Compound gear that turns a toy's drive through a right angle and passes it on. 120,000 a year.

- Datum: the case's inner thrust face, height 0. It consists of a 4.4 mm boss round the axis and a 2 mm pad at radius 5.8 mm, under the input mesh. Elsewhere the case floor is 0.65 mm lower.
- Runs on a fixed 2 mm steel pin; the opposite case face is at 7.55 mm.
- Input: an 8-tooth pinion, module 0.5, shift +0.45, root radius 1.5 and tip radius 2.6 mm. Its axis crosses ours at height 4.05 mm, and its teeth cover radii 4.8 to 7.6 mm. Ratio 3:1.
- Output: a 28-tooth spur wheel, module 0.5, shift −0.3, 9.5 mm away, at heights 4.75 to 6.75 mm.
- Pocket radius: 7.2 mm.
- Input stalls at 3.5 mN·m and runs free at 4,300 rpm, in both directions.

Three to one from 8 teeth gives 24 crown teeth. They stand on a 1.2 mm disc of 6.9 mm radius, between radii 5.8 and 6.65 mm. Each flank changes slope along its length, because a crown tooth must match the pinion's rolling speed at every radius. The teeth mesh about 1.0 mm deep and, while the gear rests on its thrust face, stay just clear of the pinion's root.

Pinion force tries to push the crown away, so its back is flat to bear on boss and pad. The mould gate sits at a radius of 3.5 mm, between the two, where the lower floor leaves room for its mark.

The 9.5 mm centre distance fixes 10 output teeth. Their +0.3 shift balances the wheel's −0.3 and thickens their roots. This pinion is 6 mm long, because the large wheel overlaps the crown and has to run above its teeth.

Acetal runs on the steel pin in a 2.1 mm bore, without a bush.

The model, in build123d:

```python
"""Crown gear.

Heights here are 44.95 mm more than from the brief's datum: the gear's back, at 45, is drawn 0.05 mm clear of the thrust face.
"""

import math
from functools import cache
from build123d import *

DRAFT = 0.6
PLAY = 0.1
SHUT_LEAN = 3.5  # not used in this gear
MODULE = 0.5
SHIFT = 0.3
BACKLASH = 0.09
ROOT_ROUND = 0.12
PIN_D = 2
MOTOR_TEETH = 8
CROWN_TEETH = 24
PINION_TEETH = 10
CROWN_Y = (45, 46.2, 52.2)
MOTOR_SHIFT = 0.45
CROWN_R, CROWN_FACE = 6.9, [(5.8, 1.6), (6.65, 1.65)]  # disc; at each end of a tooth: its radius, and how near its tip comes to the motor's axis
MOTOR_Y = 49
Z = Vector(0, 0, 1)
SLOPE, SHUT_SLOPE = (math.tan(math.radians(angle)) for angle in (DRAFT, SHUT_LEAN))


def post(at, way, r, start, end, draft=1):
    """A round post or hole along way, of radius r at start; it widens toward end by draft times the usual draft."""
    plane = Plane(Vector(at) + way * start, z_dir=way * (end - start))
    length = abs(end - start)
    return Solid.make_cone(r, r + draft * SLOPE * length, length, plane) if draft else Solid.make_cylinder(r, length, plane)


def bore(at, way, r, start, end, draft=0, lead=0.3):
    """A hole with a lead-in at start."""
    mouth = Plane(Vector(at) + way * (start - math.copysign(0.05, end - start)), z_dir=way * (end - start))
    return post(at, way, r, start, end, draft) + Solid.make_cone(r + lead + 0.05, r - 0.1, lead + 0.15, mouth)


def half_tooth(teeth, shift, r):
    """Half the angle that a 20 degree involute tooth takes at radius r."""
    pressure = math.radians(20)
    involute = lambda a: math.tan(a) - a
    thickness = MODULE * (math.pi / 2 + 2 * shift * math.tan(pressure)) - BACKLASH
    return thickness / (MODULE * teeth) + involute(pressure) - involute(math.acos(min(MODULE * teeth / 2 * math.cos(pressure) / r, 1)))


def toothed(teeth, shift, z0, z1, addendum=0.95, radii=None):
    """Involute teeth with round roots; radii: of root and tip, if they are not the usual ones."""
    pitch = MODULE * teeth / 2
    root, tip = radii or (pitch + MODULE * (shift - 1.25), pitch + MODULE * (shift + addendum))
    foot = root + ROOT_ROUND
    start = max(foot, pitch * math.cos(math.radians(20)))
    point = lambda r, a: Vector(r * math.cos(a), r * math.sin(a), z0)
    step, edges = 2 * math.pi / teeth, []
    for k in range(teeth):
        flank = lambda r, s, on=0: point(r, (k + on) * step + s * half_tooth(teeth, shift, r))
        for s in (-1, 1):
            edges.append(Edge.make_three_point_arc(*(flank(r, s) for r in (start, (start + tip) / 2, tip))))
            if start > foot:
                edges.append(Edge.make_line(flank(foot, s), flank(start, s)))
        edges += [Edge.make_line(flank(tip, -1), flank(tip, 1)), Edge.make_three_point_arc(flank(foot, 1), point(root, (k + 0.5) * step), flank(foot, -1, 1))]
    return Solid.extrude(Face(Wire(edges)), Z * (z1 - z0))


@cache
def make_crown_gear():
    back, face, end = CROWN_Y
    sections = []
    for radius, reach in CROWN_FACE:  # at each radius a tooth is the rack that rolls with the motor's pinion
        r = radius * MOTOR_TEETH / CROWN_TEETH
        slope = math.tan(math.acos(MODULE * MOTOR_TEETH / 2 * math.cos(math.radians(20)) / r))
        half = lambda z: r * (math.pi / MOTOR_TEETH - half_tooth(MOTOR_TEETH, MOTOR_SHIFT, r)) + (MOTOR_Y - r - z) * slope - BACKLASH / 2
        sections.append(Wire.make_polygon([(radius, s * half(z), z) for s, z in ((-1, face - 0.02), (1, face - 0.02), (1, MOTOR_Y - reach), (-1, MOTOR_Y - reach))]))
    tooth = Solid.make_loft(sections, ruled=True)
    with BuildPart() as gear:
        add(post((0, 0, 0), Z, CROWN_R, back, face, 0))
        with PolarLocations(0, CROWN_TEETH):
            add(tooth)
        add(toothed(PINION_TEETH, SHIFT, face, end, 0.9))
        add(bore((0, 0, 0), Z, (PIN_D + PLAY) / 2, back, end, lead=0.2), mode=Mode.SUBTRACT)
    return gear.part


result = make_crown_gear()
```
